This plate closes the mouth of a vacuum block and carries a round glass-sealed header at its centre. Datum: header axis, with +y towards the block's locator pin.

- Header (304L): spigot 29.8 mm across and 1.8 mm long, with a flat at y = 12.95; its 35.95 mm rim rests on the vacuum face. The joint must be leak-tight, and the flat must set the header's angle.
- Block: four M4 screws on a 38 mm square; a 2 mm pin at x = -8.5, y = 24; a 40 x 2 mm O-ring in a 1.5 mm groove.
- The spigot must not stand proud on the air side.
- Room: a pad 55 mm square.
- Load: 220 N towards the block, from air pressure and a socket being pushed on.
- Vacuum of 10⁻⁵ mbar; bake at 150 °C.
- 600 a year.

A flat plate with holes suits laser cutting, and 304L welds to the header without a change of metal. The finished thickness is 1.8 mm, flush with the spigot. The O-ring needs a smooth face, so the vacuum side is lapped before welding; afterwards the header's rim stands 1.8 mm proud of it and keeps a flat lap off. The weld runs round the rim, 18 mm from the axis, and the O-ring starts at 20 mm, so the seam stays clear of the lapped track.

The 30 mm bore has a flat at 13 mm. That is 0.05 mm clear of the spigot's flat and, with the two centred, holds the header's angle to about 0.4°. A 49 mm square leaves 3 mm of metal outside the 5 mm screw holes and stays well inside the pad.

The locator notch is 2.1 mm wide and 2 mm deep, open at the edge. It ends 24 mm from the axis, while the O-ring reaches 22 mm, so the seal has 2 mm of unbroken face outside it. As the notch is off centre, the plate seats only one way round. The corners are rounded to 4 mm.

The part in CadQuery (millimetres):

```python
"""Flange. The lapped top face seals on a 40 x 2 O-ring that lies round the mouth of the spectrometer block"""

import math

import cadquery as cq

FLANGE_W, FLANGE_T, FLANGE_R, BOLT_PITCH, BOLT_HOLE = 49, 1.8, 4, 38, 5
FLANGE_BORE = 30
FLANGE_FLAT = 13
LOCATOR_X, LOCATOR_W, LOCATOR_DEPTH = -8.5, 2.1, 2  # notch for the block's 2 mm locator pin


def flatted(wp, d, flat):
    half_chord = math.sqrt((d / 2) ** 2 - flat**2)
    return (
        wp.moveTo(-half_chord, flat)
        .threePointArc((0, -d / 2), (half_chord, flat))
        .close()
    )


flange = (
    cq.Workplane("XY")
    .box(FLANGE_W, FLANGE_W, FLANGE_T, centered=(True, True, False))
    .edges("|Z")
    .fillet(FLANGE_R)
    .faces(">Z")
    .workplane(origin=(0, 0, 0))
)
flange = (
    flatted(flange, FLANGE_BORE, FLANGE_FLAT)
    .cutThruAll()
    .pushPoints([(LOCATOR_X, FLANGE_W / 2)])
    .slot2D(2 * LOCATOR_DEPTH, LOCATOR_W, 90)
    .cutThruAll()
    .rarray(BOLT_PITCH, BOLT_PITCH, 2, 2)
    .hole(BOLT_HOLE)
)

result = flange
```
